- Job: the fixed outer body of a 135 mm lens. It joins the camera mount to the focusing thread, stops the focus ring and carries the focus index.
- Datum: the mount's seating face, z = 0, forward positive. Angles run clockwise seen from the camera.
- Mount: flange 49.5 mm across to z = 1.2, then a 46.16 mm spigot to z = 6. Three M2 countersunk screws at z = 3.8, at 60, 180 and 300°. Only the mount may touch the camera.
- Helicoid ring: male M46 x 1 thread, z = 10.6 to 17.7, creeping 0.83 mm forward; a 46 mm shoulder ahead of it reaches z = 21.7.
- Focus ring: 51.4 mm bore from z = 17.7, inner face at z = 21.7. Its 2 mm stop pin, at radius 24.3 with its tip at z = 19.1, travels from 210° through 300° and creeps with the ring. It strikes with 82 N.
- Index at 56.5°; depth-of-field marks for f/8, f/16 and f/22, at 0.9° per f-number either side.
- Outdoors, handled; 10,000 a year.

I turn the barrel from 6061-T6 aluminium tube and polish it. At 51 mm outside it clears the focus ring by 0.2 mm a side.

The rear bore steps from 49.6 mm over the flange to a 46.2 mm register, and the shoulder between them, at z = 1.2, takes the flange. The rear edge stops at z = 0.1, so it stays off the camera. The lip there is only 0.15 mm thick at its edge, but it carries nothing.

The M46 thread runs from 8.5 to 18.8 mm. The ring's thread moves between 10.6 and 18.53 mm, so all of it stays engaged.

Ahead of the thread the rim is milled away except for a lug 2.6 mm high and 55° long. Its flanks lie where the pin touches after exactly 300°. At the near end, with the pin 0.83 mm further out, they still overlap by about 1.5 mm. The lug's 46.6 mm bore clears the helicoid ring's shoulder. Index and depth marks are vee cuts 0.2 mm deep.

The part in CadQuery (millimetres):

```python
"""Barrel."""

from math import asin, cos, degrees, radians, sin
import cadquery as cq

EDGE = 0.3
PIN_D = 2
SIDE_SCREWS = (60, 180, 300)
INDEX = 56.5  # angle of the focus index
TICK_DEPTH, INDEX_L = 0.2, 6
FLANGE_D = 49.5
FLANGE_T = 1.2
REGISTER_D = 46.2
MOUNT_SCREW_Z = 3.8
BARREL_D, BARREL_REAR_D, BARREL_REAR, BARREL_BEVEL = 51, 49.9, 0.1, 1
DEPTH_STOPS, BLUR, DEPTH_TICK_L = (8, 16, 22), 0.06, 3.5  # depth-of-field scale: f-numbers and circle of confusion
CREEP_THREAD, CREEP_PITCH, CREEP_REAR, BARREL_FRONT = 46, 1, 8.5, 18.8  # fine thread of the helicoid ring
LUG_H, LUG_BORE = 2.6, 46.6  # focus stop
SINK_D, SINK_R, SCREW_HOLE = 4.5, 25.35, 2.2  # countersinks of the mount screws
LEAD = 23
TRAVEL = LEAD + CREEP_PITCH
FOCUS_TURN = 300
FOCUS_PIN_R = 24.3
FOCUS_PIN_ANGLE = 210


def polar(r, angle):
    return r * cos(radians(angle)), r * sin(radians(angle))


def tick(angle, length):
    """An engraved vee line, from the front of the barrel backward."""
    r = BARREL_D / 2 - TICK_DEPTH
    return (
        cq.Workplane("XY", origin=(0, 0, BARREL_FRONT))
        .polyline([(r, 0), (r + 1, -1), (r + 1, 1)])
        .close()
        .extrude(-length)
        .rotate((0, 0, 0), (0, 0, 1), angle)
    )


# diameters and heights of the turned section
BARREL = [
    (BARREL_REAR_D, BARREL_REAR),
    (BARREL_D, BARREL_BEVEL),
    (BARREL_D, BARREL_FRONT + LUG_H),
    (LUG_BORE, BARREL_FRONT + LUG_H),
    (LUG_BORE, BARREL_FRONT),
    (CREEP_THREAD, BARREL_FRONT),
    (CREEP_THREAD, CREEP_REAR),
    (REGISTER_D, CREEP_REAR - 0.1),
    (REGISTER_D, FLANGE_T + EDGE),
    (REGISTER_D + 2 * EDGE, FLANGE_T),
    (FLANGE_D + 0.1, FLANGE_T),
    (FLANGE_D + 0.1, BARREL_REAR),
]
PIN_REACH = degrees(asin(PIN_D / 2 / FOCUS_PIN_R))
LUG_FLANKS = (FOCUS_PIN_ANGLE - PIN_REACH, FOCUS_PIN_ANGLE + FOCUS_TURN + PIN_REACH)
DEPTH_TICKS = sorted(INDEX + side * n * BLUR * 360 / TRAVEL for n in DEPTH_STOPS for side in (-1, 1))

barrel = (
    cq.Workplane("XZ")
    .polyline([(d / 2, z) for d, z in BARREL])
    .close()
    .revolve(360, (0, 0), (0, 1))
)

# the rim is cut down to the stop lug
rim = (
    cq.Workplane("XY", origin=(0, 0, BARREL_FRONT))
    .lineTo(*polar(BARREL_D, LUG_FLANKS[0]))
    .threePointArc((BARREL_D, 0), polar(BARREL_D, LUG_FLANKS[1]))
    .close()
    .extrude(LUG_H)
)
barrel = barrel.cut(rim)

# countersunk hole along x, open outward
screw = (
    cq.Workplane("XY", origin=(0, 0, MOUNT_SCREW_Z))
    .polyline([
        (SINK_R - 3, 0),
        (SINK_R - 3, SCREW_HOLE / 2),
        (SINK_R - (SINK_D - SCREW_HOLE) / 2, SCREW_HOLE / 2),
        (SINK_R, SINK_D / 2),
        (SINK_R + 3, SINK_D / 2),
        (SINK_R + 3, 0),
    ])
    .close()
    .revolve(360, (0, 0), (1, 0))
)
for a in SIDE_SCREWS:
    barrel = barrel.cut(screw.rotate((0, 0, 0), (0, 0, 1), a))

barrel = barrel.cut(tick(INDEX, INDEX_L))
for a in DEPTH_TICKS:
    barrel = barrel.cut(tick(a, DEPTH_TICK_L))

result = barrel
```
